- Carries a planetary gearbox on a machine frame and lets the fitter set how deep its pinion meshes with a rack.
- Datum: the pinion's axis; x toward the rack, y along it.
- Gearbox on one side: 60 mm body, pilot 40 mm in diameter and 3 mm high, four M5 threads on a 52 mm circle at 45 degrees.
- Frame on the other side, flat: a 36 mm window for the 30 mm pinion, and M5 threads at x ±18, y ±43.
- Mesh adjustment: at least 1.5 mm each way along x.
- Load: 400 N along the rack at the pinion and 146 N pushing it away from the rack.
- Two per machine, 600 a year; inside a housing, in steel dust.

The plate is clamped between gearbox and frame, so nothing may stand proud on the frame side. The four gearbox screws are therefore countersunk. Their 11.2 mm heads lie 26 mm from the axis, outside the window, so the frame backs them up. In 5 mm steel the sinks fit, and the 3 mm pilot doesn't come through.

Four slots, each 5.5 mm wide with 4 mm of run along x, give ±2 mm of mesh. At the end of that run the pinion still clears the window by 1 mm. The frame screws sit 43 mm out, so a key reaches them past the 60 mm gearbox. At 4 kN each and a friction of 0.15 they hold 2.4 kN, far above the 426 N that the two forces make together.

The outline is 64 x 110 mm. Laser cutting gives it together with the slots and the 40.2 mm pilot hole. Drilling and countersinking follow, then tumbling and zinc.

The model, in FreeCAD:

```python
"""Drive plate. Carries a gearbox; its slots set the pinion's mesh, on a paper strip at the rack's highest spot."""

import math
import FreeCAD as App
import Part
from FreeCAD import Vector

CLEAR = {3: 3.4, 4: 4.5, 5: 5.5, 6: 6.6, 8: 9}
SUNK_HEAD = 2.24  # ISO 10642: head over thread
GEARBOX_PILOT, GEARBOX_PCD, GEARBOX_THREAD = 40, 52, 5  # PLE60 output face
DRIVE_PLATE = (64, 110, 5)
DRIVE_SCREWS = [(x, y) for x in (-18, 18) for y in (-43, 43)]
MESH_SLOT = 4


def bolt_circle(d, start=45, count=4):
    return [(d / 2 * math.cos(a), d / 2 * math.sin(a)) for a in (math.radians(start + 360 * k / count) for k in range(count))]


def slot(x, y, separation, width, height):
    """A slot along x, centred on (x, y), from z = 0 up."""
    s, r = separation / 2, width / 2
    a, b = Vector(x - s, y - r, 0), Vector(x + s, y - r, 0)
    c, d = Vector(x + s, y + r, 0), Vector(x - s, y + r, 0)
    wire = Part.Wire([
        Part.LineSegment(a, b).toShape(),
        Part.Arc(b, Vector(x + s + r, y, 0), c).toShape(),
        Part.LineSegment(c, d).toShape(),
        Part.Arc(d, Vector(x - s - r, y, 0), a).toShape(),
    ])
    return Part.Face(wire).extrude(Vector(0, 0, height))


width, length, thickness = DRIVE_PLATE
plate = Part.makeBox(width, length, thickness, Vector(-width / 2, -length / 2, 0))
plate = plate.makeFillet(5, [e for e in plate.Edges if e.BoundBox.ZLength > thickness / 2])
plate = plate.cut(Part.makeCylinder(GEARBOX_PILOT / 2 + 0.1, thickness))
for x, y in DRIVE_SCREWS:
    plate = plate.cut(slot(x, y, MESH_SLOT, CLEAR[5], thickness))

head_radius = SUNK_HEAD * GEARBOX_THREAD / 2
for x, y in bolt_circle(GEARBOX_PCD):
    plate = plate.cut(Part.makeCylinder(CLEAR[GEARBOX_THREAD] / 2, thickness + 2, Vector(x, y, -1)))
    # 90 degree countersink: as deep as its radius
    plate = plate.cut(Part.makeCone(head_radius, 0, head_radius, Vector(x, y, thickness), Vector(0, 0, -1)))

result = plate
Part.show(result)
```
